Forty of these a year guide the pusher of a carton machine, two side by side in each. A carriage 62 mm long runs on the pair with two 16 mm linear ball bushings per shaft, their centres 31 mm apart, and strokes 100 mm several times a minute over two shifts. Each shaft sits at both ends in a block with a 16 mm bore. The blocks' outer faces are at 0 and 307 mm (2 and 307 mm on one of the two shafts), the clear span between them is about 285 mm, and the blocks also hold the shaft endwise. The carriage weighs about 4 kg. If the cartons jam, the drive pushes with 188 N on a line 79 mm below the resistance, and the two shafts share that moment.

Ball bushings roll their balls directly on the shaft, so the surface must be hard and ground or it will soon be tracked. Bought hardened shafting already has both; I only cut it to 307 mm, face it and chamfer the ends by 0.5 mm, so that they enter the bushings without hurting the seals.

The bushings fix the diameter at 16 mm. The shafting comes ground to h6, 15.989 to 16.000 mm, and slides through the blocks if they are bored to 16 H7; the program draws it at 15.98 only to show the play. In a jam each shaft takes 188 × 79/2 = 7,400 N·mm, under 20 MPa in bending. Half the carriage's weight, 20 N at mid-span, bends it less than 0.02 mm.

The blocks hold it endwise, so there are no threads, flats or grooves, none of which is easily cut in hardened steel.

CAD program (build123d, mm):

```python
"""Cross shaft."""

from math import ceil
from build123d import *

X, Y, Z = Vector(1, 0, 0), Vector(0, 1, 0), Vector(0, 0, 1)
PITCH = {3: 0.5, 4: 0.7, 5: 0.8, 6: 1, 8: 1.25, 10: 1.5, 12: 1, 16: 2}  # M12 is fine
TAP_DRILL = {3: 2.5, 4: 3.3, 5: 4.2, 6: 5, 8: 6.8, 10: 8.5, 12: 11, 16: 14}
LEAD_IN = 0.5
SHAFT_PLAY = 0.02


def aim(point, way, across=None):
    """A place at point whose z axis runs along way."""
    return Plane(origin=point, z_dir=way, x_dir=across or (Y if abs(way.dot(Y)) < 0.5 and abs(way.dot(Z)) < 0.999 else X)).location


class Span:
    """The room that a piece takes in the machine. The piece's origin is its middle."""

    def __init__(self, xs, ys, zs):
        (self.x0, self.x1), (self.y0, self.y1), (self.z0, self.z1) = sorted(xs), sorted(ys), sorted(zs)
        self.x, self.y, self.z = sum(xs) / 2, sum(ys) / 2, sum(zs) / 2
        self.size = self.dx, self.dy, self.dz = self.x1 - self.x0, self.y1 - self.y0, self.z1 - self.z0
        self.at = Pos(self.x, self.y, self.z)

    def on(self, side):
        return Pos(side * self.x, self.y, self.z)

    def holds(self, point):
        return all(abs(offset) <= size / 2 for offset, size in zip(point - self.at.position, self.size))

    def plane(self, plane):
        """A sketch plane through the piece's middle, on which the machine's coordinates hold."""
        middle = self.at.position
        return Plane(origin=plane.z_dir * middle.dot(plane.z_dir) - middle, x_dir=plane.x_dir, z_dir=plane.z_dir)


CHEEK_LOW = 797
SLIDE_PLATE = Span((-362, -55), (150, 572), (CHEEK_LOW, 809))
CROSS_D = 16


def bore(at, point, way, d, depth):
    """A hole from a point of the machine along way, in the piece that stands at `at`."""
    with Locations(at.inverse() * aim(point, way)):
        Cylinder(d / 2, depth, align=(Align.CENTER, Align.CENTER, Align.MIN), mode=Mode.SUBTRACT)


def tapped_holes(at, *rows, through=0):
    """Blind threads with room for the tap, or threads through that thickness."""
    for row in rows:
        for seat in row.seats:
            mouth = seat + row.way * row.grip
            bore(at, mouth, row.way, row.d, through or row.thread_depth)
            if not through:
                bore(at, mouth, row.way, TAP_DRILL[row.d], row.thread_depth + ceil(3 * PITCH[row.d]))


def disc(d, z0, z1, mode=Mode.ADD):
    with Locations((0, 0, (z0 + z1) / 2)):
        Cylinder(d / 2, abs(z1 - z0), mode=mode)


def end_edges(part):
    rims = part.edges().filter_by(GeomType.CIRCLE).group_by(Axis.Z)
    return rims[0] + rims[-1]


def tapped_rod(d, length, at, *rows):
    with BuildPart() as rod:
        disc(d, 0, length)
        chamfer(end_edges(rod), LEAD_IN)
        tapped_holes(at, *rows)
    return rod.part


result = tapped_rod(CROSS_D - SHAFT_PLAY, SLIDE_PLATE.dx, Pos())
```
